Two belt wheels and the bearing of a swinging arm turn together on one 65 mm shaft. Design the piece that joins them. Distances run outboard from the shaft's collar.

- Clamped from 0 to 117 mm between collar and locknut; key 18 x 7 x 90, sunk 4.8 mm in the shaft
- First wheel: 14 mm nylon web at 0 to 14, bore 88.1
- Second wheel, also nylon: bore 88.1 at 97 to 117; its boss, 128 mm across, presses on the bearing's face at 97
- Each wheel is held from its outer side by six M8 x 40 screws on a 104 mm circle, through a 4 mm ring
- Bearing 120 x 150 x 16 at 81 to 97; the inner ring turns under 2.3 kN
- A ring with a 143 mm bore must pass over the inboard end
- 360 N m at peak, -10 to +35 °C
- 120 a year; low mass matters

Low mass points to 6061, turned from bar, with the keyway broached. The key bears on 72 x 2.16 mm of aluminium: 360 / 0.0325 = 11.1 kN, or 71 MPa, which 6061-T6 carries.

An 88 mm pilot at each end centres a wheel. The flange behind the first is 126 mm across and 18 mm thick, for the M8 threads, and passes the 143 mm ring. Between flange and bearing the body narrows to 80 mm, which leaves nearly 4 mm outside the keyway's corners.

The bearing's seat is 120.065 mm (r6, 120.054 to 120.076 mm). A ring that turns under its load must be tight, and aluminium shrinks away from steel in the cold: from 20 to -10 °C the seat shrinks 120 x 30 x 0.0000116 = 0.042 mm more than the ring. An n6 seat gives as little as 0.023 mm, so the ring could be 0.019 mm loose and creep. Only the clamp of the nylon boss would then hold it, and nylon relaxes. r6 leaves at least 0.012 mm in the cold. The bearing is bought with C4 clearance, as the tighter fit widens its inner ring. A 3 mm shoulder stops the ring.

The seat ends at 96.7 mm, so the ring stands 0.3 mm proud. The second wheel's boss clamps the ring first, then gives until it also meets the spool.

The model, in build123d:

```python
"""Spool."""

import math
from build123d import *

BIG_BEARING = (65, 100, 18)
ROOT_BEARING = (120, 150, 16)  # 61824, with C4 clearance for its tight inner ring
WHEEL_BORE = BIG_BEARING[0] + 0.08  # E8, on the 65 mm shaft
SPOOL_AT = 430
SPOOL_END = 547
SPOOL_WAIST, SPOOL_SHOULDER, ROOT_SEAT = 80, 3, ROOT_BEARING[0] + 0.065  # r6: the inner ring turns under the arm's load, is pressed on, and stays tight in the cold
ROOT_PROUD = 0.3
SPOOL_PILOT, SPOOL_D, SPOOL_FLANGE, SPOOL_BOLTS, SPOOL_CIRCLE = 88, 126, 18, 6, 104
ROOT_BOSS = 6
KEY_WIDE, KEY_HIGH, KEY_SUNK = 18, 7, 4.8  # DIN 6885-3
WEB = 14


def polar(r, degrees):
    return r * math.cos(math.radians(degrees)), r * math.sin(math.radians(degrees))


def circle_of(count, d, start=0):
    return [polar(d / 2, start + 360 * k / count) for k in range(count)]


def chamfered(steps):
    """A lathe contour: (diameter, z) or (diameter, z, chamfer), from one end face to the other."""
    points = []
    for k, (d, z, *c) in enumerate(steps):
        if not c:
            points.append((d, z))
            continue
        for other in (k - 1, k + 1):
            if 0 <= other < len(steps):
                run = math.hypot((steps[other][0] - d) / 2, steps[other][1] - z)
                points.append((d + (steps[other][0] - d) * abs(c[0]) / run, z + (steps[other][1] - z) * abs(c[0]) / run))
            else:
                points.append((d - 2 * c[0], z))  # on an end face; a bore's mouth has a negative chamfer
    return points


def half_section(outside, inside=None):
    """What is revolved about Z."""
    inside = chamfered(inside) if inside else [(0, outside[0][1]), (0, outside[-1][1])]
    with BuildSketch(Plane.XZ) as sketch:
        with BuildLine():
            Polyline(*[(d / 2, z) for d, z in chamfered(outside) + inside[::-1]], close=True)
        make_face()
    return sketch.sketch


SPOOL_LENGTH = SPOOL_END - SPOOL_AT
ROOT_FACE = SPOOL_LENGTH - WEB - ROOT_BOSS - ROOT_PROUD
ROOT_SEAT_AT = ROOT_FACE + ROOT_PROUD - ROOT_BEARING[2]
SPOOL = ([(SPOOL_PILOT, 0, 1), (SPOOL_PILOT, WEB), (SPOOL_D, WEB, 1), (SPOOL_D, WEB + SPOOL_FLANGE), (SPOOL_WAIST, WEB + SPOOL_FLANGE), (SPOOL_WAIST, ROOT_SEAT_AT - SPOOL_SHOULDER),
          (SPOOL_D, ROOT_SEAT_AT - SPOOL_SHOULDER), (SPOOL_D, ROOT_SEAT_AT), (ROOT_SEAT, ROOT_SEAT_AT), (ROOT_SEAT, ROOT_FACE, 1), (SPOOL_PILOT, ROOT_FACE), (SPOOL_PILOT, SPOOL_LENGTH, 1.5)],
         [(WHEEL_BORE, 0, -1), (WHEEL_BORE, SPOOL_LENGTH, -1)])
SPOOL_HOLES = circle_of(SPOOL_BOLTS, SPOOL_CIRCLE)
KEYWAY_TO = BIG_BEARING[0] / 2 - KEY_SUNK + KEY_HIGH + 0.3

with BuildPart() as spool:
    revolve(half_section(*SPOOL), Axis.Z)
    with Locations(*SPOOL_HOLES):
        Hole(8 / 2)
    Box(KEYWAY_TO, KEY_WIDE + 0.04, SPOOL_LENGTH, align=(Align.MIN, Align.CENTER, Align.MIN), mode=Mode.SUBTRACT)

result = spool.part
```
